A small service robot's wheel axle runs in two 608 bearings inside a block, and this part keeps the outer bearing from leaving the block's end. The end face measures 44 x 32 mm about the axle; the 22 mm outer ring ends flush with it, and M3 threads, 7 mm deep, lie 16 mm to either side of the axle. The turning inner ring (12.5 mm across) and an 11 mm hub nose must stay free, and a 20 mm hub body turns 4 mm off the face. A wheel sliding sideways can push the ring outward with 120 N. Indoor and dry; ten a year.

The cover only has to stop the standing ring, so it can be a flat plate: 2 mm 5052 sheet, laser cut and tumbled, with no second operation.

The 19 mm hole overlaps the 22 mm ring by 1.5 mm all round and stays 3 mm clear of the turning ring. At 2 mm thick it leaves another 2 mm to the hub body. Two 3.4 mm holes, 32 mm apart, match the block's threads.

The outline is 44 x 26 mm with 4 mm corners. That leaves a 3.5 mm strip above and below the hole, which is the weakest section. With 60 N at each screw, the bending there is 60 × (16 − 6.5) = 570 N·mm on 4.7 mm³, or about 122 MPa, against a yield near 190.

The model, in CadQuery:

```python
"""Bearing cover."""

import cadquery as cq

CLEAR = {2.2: 2.5, 3: 3.4, 4: 4.5, 5: 5.5}  # clearance holes
SHEET_T = 2
BLOCK_W = 44
BLOCK_THROAT = 19
BLOCK_HOLE_Y = 16
COVER_H = 26

result = (
    cq.Workplane("XY")
    .rect(BLOCK_W, COVER_H)
    .extrude(SHEET_T)
    .edges("|Z")
    .fillet(4)
    .cut(cq.Workplane("XY").circle(BLOCK_THROAT / 2).extrude(SHEET_T))
    .cut(
        cq.Workplane("XY")
        .pushPoints([(-BLOCK_HOLE_Y, 0), (BLOCK_HOLE_Y, 0)])
        .circle(CLEAR[3] / 2)
        .extrude(SHEET_T)
    )
)
```
